Two planetary stages of a servo gearbox run inside this fixed gear, which is also the housing between a block and an output flange. Positions start at the face that meets the block.
- Block: spigot 52.46 mm, 8.4 mm long, with four radial M4 threads at 5 mm, a quarter turn apart. A loose disc, 52 x 0.5 mm, lies on the spigot's end and needs 0.2 mm of play.
- Planets, module 0.7, 20°: three of 27 teeth on a 31.5 mm circle, from 9.1 to 17.1 mm; three of 24 teeth on a 33.6 mm circle, from 22.8 to 32.8 mm.
- Flange: its rim meets the ring at 46.5 mm. Its spigot is 52.46 mm and reaches back to 33.5 mm; behind a 0.5 mm lead-in at that end comes a 52.37 mm press band, 4.5 mm long. Eight 2 mm dowels on a 54 mm circle, 15° either side of each radial thread, reach 6 mm in.
- Peak: 694 N per planet tooth, 324 N per dowel.
- Outside diameter up to 66 mm. Yearly need: 1,500.

Planets of 27 teeth at 15.75 mm radius and of 24 at 16.8 mm both call for a ring of 72 teeth, so one set of teeth serves both stages. I turn the ring from tempered 42CrMo4 tube, 60 mm outside, and broach it.

The tooth roots lie at 52.15 mm and the end seats at 52.3 and 52.5 mm. The broach therefore passes straight through, and turning leaves teeth only from 9.1 to 33 mm. The roots are fully rounded to lower their stress. The teeth are induction-hardened and the seats ground afterwards.

The front seat is 52.3 mm where the flange's band grips and 52.5 mm ahead of it, so the flange slides most of the way. Keyways 2.1 mm wide and open to the bore take the dowels and leave 1.95 mm of wall outside.

Countersinks sink the M4 heads 0.3 mm below the surface. They leave only about 0.1 mm of surface before the rear edge's chamfer, which needs care in handling.

The part in build123d (millimetres):

```python
"""Ring gear."""

from math import acos, cos, pi, radians, sin, tan
from types import SimpleNamespace as Sizes
from build123d import *

FRAME = 60
LEAD_IN, EDGE, FINE_EDGE = 0.5, 0.3, 0.1
END_PLAY = 0.2  # of each planetary stage
M4 = Sizes(d=4, pitch=0.7, core=3.3, clear=4.5, head=7, key=3)  # ISO 4762
SUNK_M4 = Sizes(d=M4.d, head=8.96, key=2.5, socket=1.8, length=10)  # ISO 10642
HEAD_SUNK = 0.3  # of countersunk screws
B16003 = Sizes(bore=17, d=35, width=8, inner=20.5, outer=32, balls=10, ball=4.5)  # inner, outer: where the seals end
B6903 = Sizes(bore=17, d=30, width=7, inner=20.5, outer=27, balls=11, ball=3.5)
MODULE, PRESSURE_ANGLE, THINNING, PLANETS = 0.7, 20, 0.02, 3
RING_TEETH, RING_BORE = 72, 49.2
RING_ROOT_D = MODULE * (RING_TEETH + 2.5)
FIRST = Sizes(sun=18, planet=27, width=8, hole=8)  # hole: bored for a planet pin
SECOND = Sizes(sun=24, planet=24, width=10, hole=8.1)  # a full set of needles just closes round this pin
PIN_PRESS = 0.025
PIN_FLOOR = 0.6
NEEDLE_D, NEEDLE_PLAY, NEEDLE_END_PLAY = 1.5, 0.01, 0.2
WASHER = 0.3
DISC = 0.5
CARRIER_D, CARRIER = 47, 4.7
BLOCK_FRONT_AT = 35
RING_SEAT_D, SPIGOT_END_AT = 52.5, 43.4
RADIAL_SCREW_AT = 40
RING_FRONT_AT, MOUNT_FACE_AT = 81.5, 94.5
PILOT = 3
OUTER_BEARING_SUNK = 2.5  # under the pilot's face
FLANGE_SPIGOT = 13
BAND_D = 52.3
BAND = 4.5
DOWEL_CIRCLE, DOWEL_SPREAD = 54, 15  # a pair in line with each radial screw, so the ring fits only where its screws do
DOWEL_HOLE = 6.6
KEYWAY, KEYWAY_MOUTH = 2.1, 0.2  # they lie in keyways of the ring's bore, which retaining compound fills
SHOULDER = 0.5
SPACER = 2.5
FIRST.disc_at = SPIGOT_END_AT
SECOND.disc_at = FIRST.disc_at + DISC + END_PLAY + FIRST.width + WASHER + CARRIER
for stage in (FIRST, SECOND):
    stage.at = stage.disc_at + DISC + END_PLAY
    stage.carrier_at = stage.at + stage.width + WASHER
    stage.needle = stage.width - NEEDLE_END_PLAY
    stage.pin_circle = MODULE * (stage.sun + stage.planet)
    stage.ratio = 1 + RING_TEETH / stage.sun
OUTPUT_SHIM_AT = MOUNT_FACE_AT + PILOT - OUTER_BEARING_SUNK
OUTER_BEARING_AT = OUTPUT_SHIM_AT - B16003.width
FLANGE_STEP_AT = OUTER_BEARING_AT - SPACER  # step and spacer are equally long, so the bearings keep their own play
INNER_BEARING_AT = FLANGE_STEP_AT - B6903.width
RING = RING_FRONT_AT - BLOCK_FRONT_AT
RING_TEETH_FROM, RING_TEETH_TO = FIRST.at - BLOCK_FRONT_AT, RING - FLANGE_SPIGOT - LEAD_IN
SECOND_CARRIER = INNER_BEARING_AT - SHOULDER - SECOND.carrier_at
for stage, thickness in ((FIRST, CARRIER), (SECOND, SECOND_CARRIER)):
    stage.seat = thickness - PIN_FLOOR
    stage.pin_d, stage.pin = stage.hole + PIN_PRESS, stage.width + WASHER + stage.seat
    stage.needle_circle = stage.pin_d + NEEDLE_D + NEEDLE_PLAY / 2
    stage.bore = stage.pin_d + 2 * NEEDLE_D + NEEDLE_PLAY
COUNTERSINK_D = SUNK_M4.head + 2 * HEAD_SUNK


def polar(radius, angle):
    return radius * cos(angle), radius * sin(angle)


def bolt_circle(diameter, count, start=0):
    return [polar(diameter / 2, radians(start + 360 * k / count)) for k in range(count)]


DOWEL_ANGLES = [90 * k + side * DOWEL_SPREAD for k in range(4) for side in (-1, 1)]
FIRST.pins, SECOND.pins = bolt_circle(FIRST.pin_circle, PLANETS), bolt_circle(SECOND.pin_circle, PLANETS)
RADIAL_WAYS = [(1, 0), (0, 1), (-1, 0), (0, -1)]


def half_section(corners):
    """The half section of a round piece, from (diameter, z) corners."""
    return Face(Wire.make_polygon([(d / 2, 0, z) for d, z in corners]))


def lead_in(diameter, z, way, edge=LEAD_IN, stock=0):
    """The chamfer at which a diameter begins (way 1) or ends (way -1). In a bore, edge and grinding stock are negative."""
    return [(diameter - 2 * edge, z), (diameter + stock, z + way * abs(edge + stock / 2))][::way]


def rod_corners(diameter, length, edge=EDGE, start=0, stock=0):
    """A diameter with both ends chamfered."""
    return lead_in(diameter, start, 1, edge, stock) + lead_in(diameter, start + length, -1, edge, stock)


def solid_section(outside):
    return half_section([(0, outside[0][1]), *outside, (0, outside[-1][1])])


def tip_d(teeth):
    return MODULE * (teeth + 2)


def half_tooth(radius, teeth, module, thinning):
    """Half the angle that an involute tooth takes at this radius."""
    pitch_r, pressure = module * teeth / 2, radians(PRESSURE_ANGLE)
    roll = acos(min(1, pitch_r * cos(pressure) / radius))
    return (pi * module / 2 - thinning) / (2 * pitch_r) + tan(pressure) - pressure - tan(roll) + roll


def flank(teeth, inner_d, outer_d, thinning):
    """(radius, half angle) along one flank, outward."""
    radii = [(inner_d + (outer_d - inner_d) * share) / 2 for share in (0, 0.15, 0.4, 0.7, 1)]
    return [(r, half_tooth(r, teeth, MODULE, thinning)) for r in radii]


def toothed_outline(teeth, side, root_d, top_d=None):
    """Teeth with this flank, the first on +x; with top_d, an arc rounds them off beyond the flank."""
    pitch, edges = 2 * pi / teeth, []
    (foot_r, foot), top_r = side[0], top_d / 2 if top_d else side[-1][0]
    for k in range(teeth):
        up = [Vector(polar(r, k * pitch - half)) for r, half in side]
        down = [Vector(polar(r, k * pitch + half)) for r, half in reversed(side)]
        edges += [Edge.make_spline(up), Edge.make_three_point_arc(up[-1], polar(top_r, k * pitch), down[0]), Edge.make_spline(down),
                  Edge.make_three_point_arc(down[-1], polar(root_d / 2, (k + 0.5) * pitch), polar(foot_r, (k + 1) * pitch - foot))]
    return Face(Wire(edges))


RING_FLANK = flank(RING_TEETH, RING_BORE, tip_d(RING_TEETH), -THINNING)  # as far as the planets reach; the root beyond is round


def ring_rear_seat(stock=0):
    """For the block's spigot; the teeth begin with a lead-in."""
    return [*lead_in(RING_SEAT_D, 0, 1, -EDGE, stock), (RING_SEAT_D + stock, RING_TEETH_FROM), *lead_in(RING_BORE, RING_TEETH_FROM, 1, -EDGE)]


def ring_front_seat(stock=0):
    """For the flange's band, then wider for its spigot."""
    band, step = BAND_D + stock, RING - FLANGE_SPIGOT + BAND
    return [(band, RING_TEETH_TO), (band, step), (RING_SEAT_D + stock, step + EDGE), *lead_in(RING_SEAT_D, RING, -1, -EDGE, stock)]


FIRST.turn, SECOND.turn = 0, 180 / (SECOND.sun + RING_TEETH)

with BuildPart() as ring:
    revolve(solid_section(rod_corners(FRAME, RING, FINE_EDGE)), Axis.Z)
    extrude(toothed_outline(RING_TEETH, RING_FLANK, RING_BORE, RING_ROOT_D), RING, dir=(0, 0, 1), mode=Mode.SUBTRACT)
    revolve(solid_section([*ring_rear_seat()[:-1], (RING_BORE - 2 * EDGE, RING_TEETH_FROM + 2 * EDGE)]), Axis.Z, mode=Mode.SUBTRACT)
    revolve(solid_section(ring_front_seat()), Axis.Z, mode=Mode.SUBTRACT)
    with Locations([Plane((x * FRAME / 2, y * FRAME / 2, RADIAL_SCREW_AT - BLOCK_FRONT_AT), z_dir=(x, y, 0)) for x, y in RADIAL_WAYS]):
        CounterSinkHole(M4.clear / 2, COUNTERSINK_D / 2, FRAME - RING_SEAT_D, 90)
    # Keyways for the dowels, and their chamfered mouths
    for width, depth, taper in ((KEYWAY, DOWEL_HOLE, 0), (KEYWAY + 2 * KEYWAY_MOUTH, KEYWAY_MOUTH, 45)):
        with BuildSketch(Plane.XY.offset(RING)):
            with Locations([Rot(0, 0, angle) for angle in DOWEL_ANGLES]):
                SlotCenterPoint((RING_SEAT_D / 2, 0), (DOWEL_CIRCLE / 2, 0), width)
        extrude(amount=-depth, taper=taper, mode=Mode.SUBTRACT)

result = ring.part
```
